A child hangs in a fabric seat inside a walking machine. This part holds the seat's three suspension straps and takes their load to the back support. It is needed 100 times a year.

- Child: 35 kg, about 350 N. In a lean, one side strap may take it all.
- Back support: a flat plate, whose rear face is the datum. Four M5 screws pass through it, 48 mm either side of the middle and 17 mm above and below.
- Side straps: must hang 128 mm ahead of the datum, outside the child's padded belt.
- Rear strap: at the middle, behind.
- Each strap is held by two M5 screws, one above the other, 20 mm apart.
- The belt is 240 mm wide outside and 76 mm high, with rounded corners.
- The child is put in from the front, so nothing may close the way there.

The straps must hang beside the child with the front left open, so this is a U: a flat strip, bent round the belt from behind. It is laser-cut from 4.76 mm 6061 plate, 56 mm high, then rolled.

The arms are stiff on edge; the weak place is the back, which they twist. Half the child's weight, 175 N, acts 130 mm ahead of the strip and gives 23 N m, or about 55 MPa in shear. With all the weight on one arm it is 110 MPa, which 6061-T6 still bears.

The corners have a 50 mm inside radius. That is about ten times the thickness, which this hard temper takes without cracking, and it leaves 240 mm inside for the belt. The arms run 24 mm past the side straps' screws.

Each pair of strap screws is threaded straight into the strip, so no nuts stand in toward the belt. The four holes at the back are clear for M5.

The model, in CadQuery:

```python
"""Seat hoop. X runs across, Y up and Z forward; the strip's rear face is z = 0, and the datum, the back support's rear face, is z = PLATE_5."""

import cadquery as cq

PLATE_5 = 4.76
CLEAR = {3: 3.4, 4: 4.5, 5: 5.5, 6: 6.6}
PELVIS_X = -32
BELT_BAND = (240, 157, 76, 40, 55)
BACK_SPACER = 35
BACK_X = PELVIS_X - BACK_SPACER - PLATE_5  # front face of the back plate
BELT_SCREWS = (-10, 10)
HOOP_H, HOOP_R, HOOP_TIP, HOOP_SCREWS = 56, 50, 24, (48, 17)  # the hoop stiffens the belt and reaches over the seat
GROIN_AT = (-195, 66, 548)
RISER_X = GROIN_AT[0]

HOOP_HOLES = [(a * HOOP_SCREWS[0], b * HOOP_SCREWS[1]) for a in (-1, 1) for b in (-1, 1)]

inner = BELT_BAND[0] / 2
outer = inner + PLATE_5
flat = inner - HOOP_R
bend = PLATE_5 + HOOP_R  # height at which the arms run straight
riser = BACK_X + 2 * PLATE_5 - RISER_X  # height of the screws in the arms
tip = riser + HOOP_TIP

hoop = (
    cq.Workplane("XZ")
    .lineTo(flat, 0)
    .tangentArcPoint((outer, bend), relative=False)
    .lineTo(outer, tip)
    .lineTo(inner, tip)
    .lineTo(inner, bend)
    .tangentArcPoint((flat, PLATE_5), relative=False)
    .lineTo(0, PLATE_5)
    .close()
    .extrude(HOOP_H / 2, both=True)
    .mirror("YZ", union=True)
    .edges("|X and >Z")
    .fillet(8)
)

belt_holes = cq.Workplane("XY").pushPoints(HOOP_HOLES).circle(CLEAR[5] / 2).extrude(PLATE_5)
centre_holes = cq.Workplane("XY").pushPoints([(0, y) for y in BELT_SCREWS]).circle(5 / 2).extrude(PLATE_5)
riser_holes = (
    cq.Workplane("YZ")
    .pushPoints([(y, riser) for y in BELT_SCREWS])
    .circle(5 / 2)
    .extrude(outer + 1, both=True)
)

result = hoop.cut(belt_holes).cut(centre_holes).cut(riser_holes)
```
